Inside a conveyor roller, a small two-pole induction motor runs from three-phase mains at 60 Hz, and this core carries its winding and its magnetic field. It sits in a steel housing of 41 mm bore, against a shoulder at one end, and surrounds a rotor 20.6 mm in diameter and 40 mm long, which starts level with that shoulder and needs an air gap of 0.2 mm; a 19 mm bearing on the rotor shaft also has to pass through. The winding has six coils of 780 turns of 0.12 mm enamelled wire, two coils to a phase, each coil side needs an insulated space of its own, and 20,000 motors are built a year.

Six coils have twelve sides, so the core has 12 slots. It is 40 mm long to match the rotor, and its 21 mm bore gives the 0.2 mm gap and lets the 19 mm bearing through.

A 60 Hz field would drive eddy currents in solid steel. I stamp the core from 0.35 mm electrical sheet, about 114 sheets interlocked, then grind bore and outside, because stacked sheets alone aren't true enough for that gap. The outside is 0.03 mm tight in the housing.

The teeth are 1.8 mm wide with parallel sides, and the yoke behind them is 3 mm. Half of a pole's flux passes through the yoke, which equals 6 × 1.8 × 2/π / 2 = 3.4 mm of tooth, so yoke and teeth work at similar density.

Each slot has about 29 mm². The copper takes 780 × 0.0113 = 8.8 mm², and the rest is for enamel, liner and the gaps between wires. The slot mouths are 1.6 mm wide.

CAD program (CadQuery, mm):

```python
"""Stator core."""

from math import cos, pi, sin, tan
import cadquery as cq

SHAFT_PRESS = 0.03
MOTOR_SEAT = 41
STACK_L, STATOR_BORE, SLOTS, TOOTH_W, TOOTH_TIP, YOKE, SLOT_MOUTH = 40, 21, 12, 1.8, 1, 3, 1.6
SLOT_IN, SLOT_OUT = STATOR_BORE / 2 + TOOTH_TIP, MOTOR_SEAT / 2 - YOKE
SLOT_ROUND = (SLOT_OUT * sin(pi / SLOTS) - TOOTH_W / 2) / (1 + sin(pi / SLOTS))


def slot_corner():
    return SLOT_IN, SLOT_IN * tan(pi / SLOTS) - TOOTH_W / 2 / cos(pi / SLOTS)


def slot_touch(centre=SLOT_OUT - SLOT_ROUND):
    """Where an arc about a centre on +x runs into the slot's wall."""
    r = centre * sin(pi / SLOTS) - TOOTH_W / 2
    return centre - r * sin(pi / SLOTS), r * cos(pi / SLOTS)


def slot():
    """A round-bottomed stator slot on +x, between parallel teeth."""
    (x0, y0), (x1, y1) = slot_corner(), slot_touch()
    return (
        cq.Workplane("XY")
        .moveTo(x1, y1)
        .lineTo(x0, y0)
        .lineTo(x0, -y0)
        .lineTo(x1, -y1)
        .threePointArc((SLOT_OUT, 0), (x1, y1))
        .close()
        .extrude(STACK_L)
    )


d = MOTOR_SEAT + SHAFT_PRESS
bore = STATOR_BORE

one_slot = slot().val()
slots = (
    cq.Workplane("XY")
    .polarArray(0, 0, 360, SLOTS)
    .eachpoint(lambda loc: one_slot.moved(loc))
)
mouths = (
    cq.Workplane("XY")
    .polarArray(STATOR_BORE / 2, 0, 360, SLOTS)
    .rect(3 * TOOTH_TIP, SLOT_MOUTH)
    .extrude(STACK_L)
)

core = (
    cq.Workplane("XY")
    .circle(d / 2)
    .circle(bore / 2)
    .extrude(STACK_L)
    .cut(slots)
    .cut(mouths)
)

result = core
```
